- Closes one end of the welded box saddle that carries a 7 t coil; 24 needed a year.
- Datum: the middle of the box's open rim, at this end.
- Side neighbours: two long walls, inner faces 390 mm apart.
- Coil side: the backs of two plates that meet in the middle, 99.6 mm from the rim, and slope away at 15° to 151.8 mm from the rim at the walls.
- Inner face: a guide column's block, 125 wide and 98 deep from the rim, bears on it. With the coil at the saddle's very end, the column brings 7 kN m into the block.
- From the block's face to the saddle's end there are 35 mm.
- With the saddle removed, a lifting lug is held here by two M12 screws, 55 apart and 45 from the rim, with half of 300 kg on it.
- Indoors, oil and scale dust.

The part is a plug for a known opening, so its outline follows the two walls and the V: 390 wide, 99.6 deep in the middle and 151.8 at the sides. It is plasma-cut from S355 plate, which welds well.

A thickness of 30 backs the column block and leaves 5 mm at the saddle's end for the outer weld. The rim is faced after welding, flush with the block, so the cut edge needs no accuracy there.

The two M12 holes are tapped in the same machining. They have 19 of thread and are blind: with the drill's run-out they end 2.7 short of the inner face, where the block stands. Half the saddle is only 1.5 kN, so two screws are ample.

CAD program (build123d, mm):

```python
"""End wall. Outer face up."""

from math import cos, radians, sin, tan
from build123d import *

G38_D = 16.66
G38_PITCH = 1.337
PITCH = {4: 0.7, 6: 1, 8: 1.25, 10: 1.5, 12: 1.75, 16: 2, 24: 3, G38_D: G38_PITCH}
CORE = {4: 3.3, 6: 5, 8: 6.8, 10: 8.5, 12: 10.2, 16: 14, 24: 21, G38_D: 15.25}  # core holes
SADDLE_W = 450
SADDLE_H = 185
WALL_T = 30
VEE = 15  # slope of each coil plate
COIL_PLATE_W, COIL_PLATE_T = 250, 20
VEE_Z = COIL_PLATE_W * sin(radians(VEE))
POCKET_Y = SADDLE_W / 2 - WALL_T
WALL_SCREW, WALL_SCREWS_APART, WALL_SCREW_Z = 12, 55, 140  # when the saddle is taken off they hold a lifting lug
WALL_TAP_DEPTH = 19
DOWN = (Align.CENTER, Align.CENTER, Align.MAX)


def section(*corners):
    """Half section of a turned piece, from corners (diameter, z) or (diameter, z, radius)."""
    with BuildSketch(Plane.XZ) as half:
        Polygon(*[(d / 2, z) for d, z, *_ in corners], align=None)
        for d, z, radius in [corner for corner in corners if len(corner) == 3]:
            fillet(half.vertices().sort_by_distance((d / 2, z, 0))[0], radius)
    return half.sketch


def drilled(d, depth):
    """A blind hole, from z = 0 down, with the drill's point."""
    with BuildPart() as hole:
        revolve(section((0, 0), (0, -depth - 0.3 * d), (d, -depth), (d, 0)), Axis.Z)
    return hole.part


def core_depth(d, depth):
    return depth + 3 * PITCH[d]


def blind_tap(d, depth):
    """A blind tapped hole, from z = 0 down, with the core drill's run-out and point."""
    core = drilled(CORE[d], core_depth(d, depth))
    with BuildPart() as hole:
        add(core)
        Cylinder(d / 2, depth, align=DOWN)
    return hole.part


def vee_back(y):
    """Height of the coil plates' back, from the saddle's rim."""
    return VEE_Z + COIL_PLATE_T / cos(radians(VEE)) - abs(y) * tan(radians(VEE)) - SADDLE_H


WALL_HOLES = [(side * WALL_SCREWS_APART / 2, WALL_SCREW_Z - SADDLE_H) for side in (-1, 1)]


def end_wall_plate(rim=0):
    with BuildPart() as plate:
        with BuildSketch():
            Polygon((-POCKET_Y, rim), *[(y, vee_back(y)) for y in (-POCKET_Y, 0, POCKET_Y)], (POCKET_Y, rim), align=None)
        extrude(amount=WALL_T)
    return plate.part


plate, tap = end_wall_plate(), blind_tap(WALL_SCREW, WALL_TAP_DEPTH)
with BuildPart() as wall:
    add(plate)
    with Locations(*[(x, y, WALL_T) for x, y in WALL_HOLES]):
        add(tap, mode=Mode.SUBTRACT)

result = wall.part
```
